Under each aileron and elevator servo, the drone's skin has an opening through which the servo is changed. It needs a cover.

The datum is the opening's centre, with x aft and y along the hinge.

- The opening is 50 mm in x and 72 mm in y.
- Two bosses, 5 mm across, stand 0.3 mm proud of the skin at y = ±42 mm. They take 2.2 mm tapping screws.
- The servo's arm comes out through the cover, centred at x = -7, y = -1.5 mm. It is 6 mm wide and 3 mm thick, and swings fore and aft by up to 25° about a pivot up to 16 mm inside the cover's outer face.
- The skin is slightly curved.
- Air pressure in flight is about 0.5 kPa.

360 a year, painted like the wing.

The load is tiny: 0.5 kPa on the whole cover is under 3 N. What counts is that it stays thin in the airflow and lets the arm move. A flat piece of 1 mm polycarbonate does that. It is routed from sheet, needs no forming and is tough enough to be taken off often.

At 58 × 92 mm it laps the opening by 4 mm at the sides and 10 mm at the ends, where the two screws are. The holes are 2.4 mm, and the corners have an 8 mm radius.

The arm passes through a slot of 26 × 6 mm. At 25° and 16 mm from the pivot, the arm's edge is about 11 mm from the middle, so about 2 mm stays free at each end. Across its thickness it has 1.5 mm on each side. A longer slot would only let in more water and dust.

The part in OpenSCAD (millimetres):

```openscad
// Servo hatch.

$fn = 96;

CLEAR_2 = 2.4;  // ISO 273 medium
SIDES = [-1, 1];  // left, right
LINK = 60;
ARM_Z = 6;
ARM_T = 3;
HATCH_AT = [-53, 9];
HATCH_SIZE = [58, 92];
HATCH_T = 1;
HATCH_SCREW_SPAN = 84;

module rounded_rectangle(size, radius) {
    offset(r = radius)
        square([size[0] - 2 * radius, size[1] - 2 * radius], center = true);
}

// Round holes in the sketch that is being drawn.
module holes_at(points, d) {
    for (p = points)
        translate(p)
            circle(d = d);
}

module window(at, length, height, radius) {
    translate(at)
        rounded_rectangle([length, height], radius);
}

module hatch() {
    linear_extrude(height = HATCH_T, center = true)
        difference() {
            rounded_rectangle(HATCH_SIZE, 8);
            holes_at([for (side = SIDES) [0, side * HATCH_SCREW_SPAN / 2]], CLEAR_2);
            window([-LINK - HATCH_AT[0], ARM_Z + ARM_T / 2 - HATCH_AT[1]], 26, ARM_T + 3, 2);
        }
}

hatch();
```
